Earth must be the first contact to make when a kettle goes onto its base. This spring, in the base's hollow post, reaches out through the post's side to a ring in the kettle. Datum: the post's axis, x outward through the window; z = 19.7 is the post's end.

- Post: radius 15.7, wall 1.3 mm, window 4.8 mm wide up to z = 27.5.
- Kettle's ring: inner radius 15.95, may sit 0.25 mm off centre. Its rim comes from the post's end and travels to z = 27.5; it must not catch. Contact is due by the time the rim reaches z = 24.2.
- Earth tab: top at z = 41.3, 2.2 mm screw at (17.3, 8.5), pointing 62° round from x. A 1 mm peg stands 2.3 mm beyond the screw.
- Force: 1 to 2 N outward, as its friction holds the kettle up.
- 1,000,000 a year.

The spring has to turn from a flat tab into a leg that presses sideways. I stamp it from 0.5 mm phosphor bronze: a flag lies on the tab, and a 4 mm wide leg is bent down inside the post at radius 13.45.

Against the ring, the leg ends in a nose at z = 24.2 that leans out through the window. Below it a ramp runs back at 22°, and its tip lies inside the post's outline. The ring's rim therefore meets a slope and pushes the nose in, and has no edge to catch on.

The program draws the leg free, before anything presses on it. With a plain 90° at the upper bend it would not press at all: the nose's corners would reach radius 15.93, which is 0.02 mm short of the ring, or 0.27 mm if the ring sits off centre. I therefore bend it to 94.5°, which sets the free nose 17.35 x tan 4.5° = 1.37 mm further out. With no kettle on the base, the post's wall above the window then stops the leg and keeps the ramp's tip inside.

From flag to nose is 17.35 mm, long enough to be soft. With the bend at 94.5°, and the flag's neck twisting as the leg bends, I estimate 1.3 to 1.7 N, which at the upper bend gives 1.7 x 17.35 / (4 x 0.5² / 6), about 177 MPa.

The flag has a 2.4 mm hole for the screw and a notch round the peg, so tightening the screw can't twist the leg out of its window.

The part in FreeCAD (millimetres):

```python
"""Earth leaf, drawn free; a centred ring presses its leg back by about 4.5 degrees."""

from math import radians, tan
import FreeCAD as App
import Part
from FreeCAD import Vector

PLAY = 0.1
TAB_T = 0.8
RING_T = 0.6
EARTH_R = 16.25
TAB_PITCH = 11.3
TAB_Z = 40.5
SCREW_X = 15.6
SCREW_CLEAR = 2.4
PEG_X = 2.3
PEG_D = 1
LEAF_Z = TAB_Z + TAB_T
LEAF_HEEL = 2.6
EARTH_T, EARTH_W, EARTH_ANGLE, EARTH_LEG_R = 0.5, 4, -62, 13.45
EARTH_NOSE_Z, EARTH_RAMP, EARTH_RAMP_ANGLE = 24.2, 3.3, 22  # undocked, the leg rests on the post's wall and the ramp's tip lies inside the post
EARTH_PRELOAD = 4.5  # degrees that the free leg stands further out than it sits


def rounded(placement, corners, depth):
    """A flat outline from its corners (x, y, radius), extruded from a plane."""
    points = [Vector(x, y, 0) for x, y, r in corners]
    body = Part.Face(Part.makePolygon(points + points[:1])).extrude(Vector(0, 0, depth))
    for x, y, r in corners:
        if r:
            middle = Vector(x, y, depth / 2)
            edge = min(body.Edges, key=lambda e: e.CenterOfMass.distanceToPoint(middle))
            body = body.makeFillet(r, [edge])
    body.Placement = placement
    return body


def turn(corners, frame):
    """Corners (x, y, radius) that are given in another frame."""
    turned = [(frame.multVec(Vector(x, y, 0)), r) for x, y, r in corners]
    return [(p.x, p.y, r) for p, r in turned]


def bent(path, t, radii):
    """The side view's corners of a strip along its middle line, with these inner bend radii."""
    ways = [(Vector(*b) - Vector(*a)).normalize() for a, b in zip(path, path[1:])]
    sides = []
    for side in (1, -1):
        corners = []
        for (x, z), before, after, r in zip(path, [ways[0], *ways], [*ways, ways[-1]], [0, *radii, 0]):
            along = (before + after).normalize()
            reach = side * t / 2 / along.dot(before)
            if r and side * before.cross(after).z < 0:
                r += t  # the outside of the bend
            corners.append((x - reach * along.y, z + reach * along.x, r))
        sides.append(corners)
    return sides[0] + sides[1][::-1]


def heel(half):
    """A leaf's end, square to its tab, with the notch for the peg."""
    notch = (PEG_D + PLAY / 2) / 2
    side = [(LEAF_HEEL, -half, 1), (LEAF_HEEL, -notch, 0.15), (PEG_X - notch - PLAY, -notch, 0.3)]
    return side + [(x, -y, r) for x, y, r in reversed(side)]


# the earth tab, seen from its leaf
EARTH_FRAME = App.Placement(Vector(0, 0, 0), App.Rotation(Vector(0, 0, 1), -EARTH_ANGLE)) * App.Placement(Vector(SCREW_X, -TAB_PITCH, 0), App.Rotation())
EARTH_SCREW = EARTH_FRAME.Base
EARTH_ROOT_X = EARTH_LEG_R + 2.5 * EARTH_T * tan(radians(45 + EARTH_PRELOAD / 2))  # where the upper bend runs out into the flag
EARTH_NOSE_X = EARTH_R - RING_T / 2 - 0.2
EARTH_PATH = [(EARTH_NOSE_X - EARTH_RAMP * tan(radians(EARTH_RAMP_ANGLE)), EARTH_NOSE_Z - EARTH_RAMP), (EARTH_NOSE_X, EARTH_NOSE_Z), (EARTH_LEG_R, EARTH_NOSE_Z + 2.6),
              (EARTH_LEG_R, LEAF_Z + EARTH_T / 2), (EARTH_ROOT_X + 0.5, LEAF_Z + EARTH_T / 2)]  # as it sits against a centred ring
# the free leg, turned out about the corner of its upper bend
BEND_X, BEND_Z = EARTH_PATH[3]
FREE_LEG = turn([(x - BEND_X, z - BEND_Z, 0) for x, z in EARTH_PATH[:3]], App.Placement(Vector(BEND_X, BEND_Z, 0), App.Rotation(Vector(0, 0, 1), EARTH_PRELOAD)))
FREE_PATH = [c[:2] for c in FREE_LEG] + EARTH_PATH[3:]
EARTH_FLAG = [(EARTH_ROOT_X, -EARTH_W / 2, 0), (EARTH_ROOT_X + 3.2, -EARTH_W / 2, 0.6), *turn([(-3.2, -2.4, 1), *heel(2.4), (-1, 2.4, 1)], EARTH_FRAME),
              (EARTH_ROOT_X + 0.4, EARTH_W / 2, 0), (EARTH_ROOT_X, EARTH_W / 2, 0)]

leg = rounded(App.Placement(Vector(0, EARTH_W / 2, 0), App.Rotation(Vector(1, 0, 0), 90)), bent(FREE_PATH, EARTH_T, [2 * EARTH_T] * 3), EARTH_W)
flag = rounded(App.Placement(Vector(0, 0, LEAF_Z), App.Rotation()), EARTH_FLAG, EARTH_T)
screw = Part.makeCylinder(SCREW_CLEAR / 2, EARTH_T + 2, Vector(EARTH_SCREW.x, EARTH_SCREW.y, LEAF_Z - 1))

result = leg.fuse(flag.cut(screw)).removeSplitter()
Part.show(result)
```
